- A dry passage for two cables between a craft's upper and lower hulls, under water. It carries no load, but lines and hands will knock it.
- Two feet face each other on one upright axis. The floors of their sockets are 163 mm apart.
- Each socket is 19.66 mm across for 21 mm from its floor, then 20.66 mm for the last 10 mm to its mouth.
- Two 2 mm O-rings sit in each socket, in grooves 11 to 13.7 and 16 to 18.7 mm from the floor. The grooves are 22.6 mm across.
- For service, either foot must slide 9 mm toward the other.
- The cables are 6 and 4 mm thick, with 10 mm plugs. The feet have 16 mm bores.
- Three a year.

Sliding 9 mm without striking a floor sets the length: 163 − 9 = 154 mm.

The tube is polycarbonate, which takes knocks better than acrylic, sawn from stock of 20 mm outside and 16 mm bore. The bore matches the feet. If the 6 mm cable goes first, the second plug has no room to spare. With the 4 mm cable first it has 2 mm.

Stock tube is not round or smooth enough for O-rings. Each end is therefore turned to 19.5 mm for 21.5 mm, with a lead-in of 1.5 mm. The grooves then leave 1.55 mm for a 2 mm ring, a 22% squeeze.

With all 9 mm of play at one end, the lead-in finishes 10.5 mm from that floor. The first groove starts at 11, so both rings still seal.

The part in OpenSCAD (millimetres):

```openscad
// Conduit.

$fn = 96;

HULL_PITCH = 315;
EDGE = 0.5;  // depth of the lead-in round the outside of each end
FLAT_UP = 70;
FOOT_H = 27;
FOOT_FLOOR = 6;
TUBE_SKIM = 0.25;
SOCKET_DEEP = FOOT_H - FOOT_FLOOR;
CONDUIT_R = 10;
CONDUIT_BORE_R = 8;
CONDUIT_PLAY = 9;  // for service, either foot slides this far toward the other
CONDUIT_LEN = HULL_PITCH - 2 * (FLAT_UP + FOOT_FLOOR) - CONDUIT_PLAY;

// A tube's turned end, as [radius, distance from the end].
function seat_of(r, socket) =
    let (seat_r = r - TUBE_SKIM)
    [
        [seat_r - EDGE, 0],
        [seat_r, 3 * EDGE],
        [seat_r, socket + EDGE],
        [r, socket + 4 * EDGE]
    ];

module tube() {
    seat = seat_of(CONDUIT_R, SOCKET_DEEP);

    rotate_extrude()
        polygon(concat(
            [[CONDUIT_BORE_R, 0]],
            seat,
            [for (i = [len(seat) - 1 : -1 : 0]) [seat[i][0], CONDUIT_LEN - seat[i][1]]],
            [[CONDUIT_BORE_R, CONDUIT_LEN]]
        ));
}

tube();
```
